A grip-assist glove covers the ring finger and leaves the little finger bare. This part closes the fork between the two.

- The fork is 18 mm thick from back to palm, with both edges rounded to a 7 mm radius. Datum: its foremost line, at mid-thickness.
- On one side lies the covered ring finger. On the other runs the 4 mm round bound edge of the little finger's opening, to which this part is sewn. The gap between them is about 7 mm at the front of the fork, and about 2 mm less on the back of the hand.
- On the back of the hand it must reach at least 14 mm behind the datum. On the palm side it need only turn the corner.
- The fingers spread and close against it all day, on bare skin.
- 300 a year.

The part has to follow a tight fork, rub softly against skin and give when the fingers spread. A 1 mm knit does this, laser-cut flat and rolled round the fork as it is sewn.

The strip fills the 7 mm gap without bunching against the ring finger, and runs on under the little finger's binding. It is 33 mm long when flat, set off-centre: 23 mm toward the back and 10 mm toward the palm. After the 7 mm bend, the long end leaves about 9 mm of straight cloth and reaches 16 mm behind the front of the fork. The short end stops partway round the palm-side bend, so no loose end lies where an object is gripped. The corners are rounded to 1 mm.

A plain strip 6 mm wide couldn't be sewn on: it has no seam allowance, and at the front of the fork it stops up to 1 mm short of the little finger's binding. So the edge toward the little finger stands further out than that: by 4 mm at the palm end, but by only 1 mm at the back end. The binding runs closer there, and a cut edge that stuck out past it would chafe the bare finger. The flat strip widens from 7 mm at the back end to 10 mm at the palm end, and about 2 to 3.5 mm of it lies under the 4 mm binding for the stitches.

The part in FreeCAD (millimetres):

```python
"""Side web."""

import math
import FreeCAD as App
import Part
from FreeCAD import Vector

CLOTH = 1.0
SIDE_WEB_WINGS = tuple((side * 2, side, (7, 90, 12)) for side in (1, -1))
SIDE_WEB_PATTERN = [(-3, -23, 1), (4, -23, 1), (7, 10, 1), (-3, 10, 1)]  # the slanting edge is sewn under the little finger's binding


def sin(angle):
    return math.sin(math.radians(angle))


def cos(angle):
    return math.cos(math.radians(angle))


def rolled(roll, thick, run, high):
    """Across and up from a wing's line, after run of flat pattern, high above the inner face."""
    radius, angle, _ = roll
    part = min(angle, math.degrees(run / (radius + thick / 2)))
    run = max(0, run - math.radians(part) * (radius + thick / 2))
    across = (radius + high) * sin(part) + run * cos(part)
    up = (radius + high) * cos(part) - radius - run * sin(part)
    return across, up


def on_panel(wings, thick, u, v, high=0):
    """Where the point u, v of a flat pattern lies on the rolled panel."""
    for start, side, roll in wings:
        run = side * (v - start)
        if run > 0:
            across, up = rolled(roll, thick, run, high)
            return Vector(u, start + side * across, up)
    return Vector(u, v, high)


def corner_arcs(corners):
    """Start, middle and end of the arc at each corner (u, v, radius)."""
    ends = []
    for before, (u, v, radius), after in zip(corners[-1:] + corners[:-1], corners, corners[1:] + corners[:1]):
        corner = Vector(u, v, 0)
        a = (Vector(before[0], before[1], 0) - corner).normalize()
        b = (Vector(after[0], after[1], 0) - corner).normalize()
        half = a.getAngle(b) / 2
        back = radius / math.tan(half)
        ends.append((corner + a * back, corner + (a + b).normalize() * (radius * (1 / math.sin(half) - 1)), corner + b * back))
    return ends


def pattern(corners):
    """A flat outline with rounded corners."""
    ends = corner_arcs(corners)
    edges = []
    for arc, following in zip(ends, ends[1:] + ends[:1]):
        edges += [Part.Arc(*arc).toShape(), Part.makeLine(arc[2], following[0])]
    return Part.Face(Part.Wire(edges))


def rolled_band(wings, thick, reach):
    """Cloth rolled over both wings, reach to each side of the middle."""
    edges = []
    for wing, other, highs in zip(wings, wings[::-1], ((0, thick), (thick, 0))):
        start, side, (radius, angle, flat) = wing
        arc = math.radians(angle) * (radius + thick / 2)
        out, back = [[on_panel(wings, thick, -reach, start + side * run, high) for run in (0, arc / 2, arc, arc + flat)]
                     for high in highs]
        edges += [
            Part.Arc(out[0], out[1], out[2]).toShape(),
            Part.makeLine(out[2], out[3]),
            Part.makeLine(out[3], back[3]),
            Part.makeLine(back[3], back[2]),
            Part.Arc(back[2], back[1], back[0]).toShape(),
            Part.makeLine(back[0], Vector(-reach, other[0], highs[1])),
        ]
    return Part.Face(Part.Wire(edges)).extrude(Vector(2 * reach, 0, 0))


def panel(wings, thick, corners, reach=44):
    """A flat pattern, rolled."""
    blank = rolled_band(wings, thick, reach)
    flat, faces = pattern(corners), []
    for edge in flat.Edges:
        spots = edge.discretize(Number=max(5, round(edge.Length / 1.5)) + 1)
        rails = []
        for high in (-0.5, thick + 0.5):
            rail = Part.BSplineCurve()
            rail.interpolate(Points=[on_panel(wings, thick, p.x, p.y, high) for p in spots],
                             Parameters=[float(i) for i in range(len(spots))])
            rails.append(rail)
        faces.append(rails[0].makeRuledSurface(rails[1]).toShape())
    knife = Part.Compound(faces)
    knife.sewShape()
    center = flat.CenterOfMass
    seed = on_panel(wings, thick, center.x, center.y, thick / 2)
    pieces, _ = blank.generalFuse([knife])
    return next(s for s in pieces.Solids if s.isInside(seed, 1e-6, False))


result = panel(SIDE_WEB_WINGS, CLOTH, SIDE_WEB_PATTERN)
Part.show(result)
```
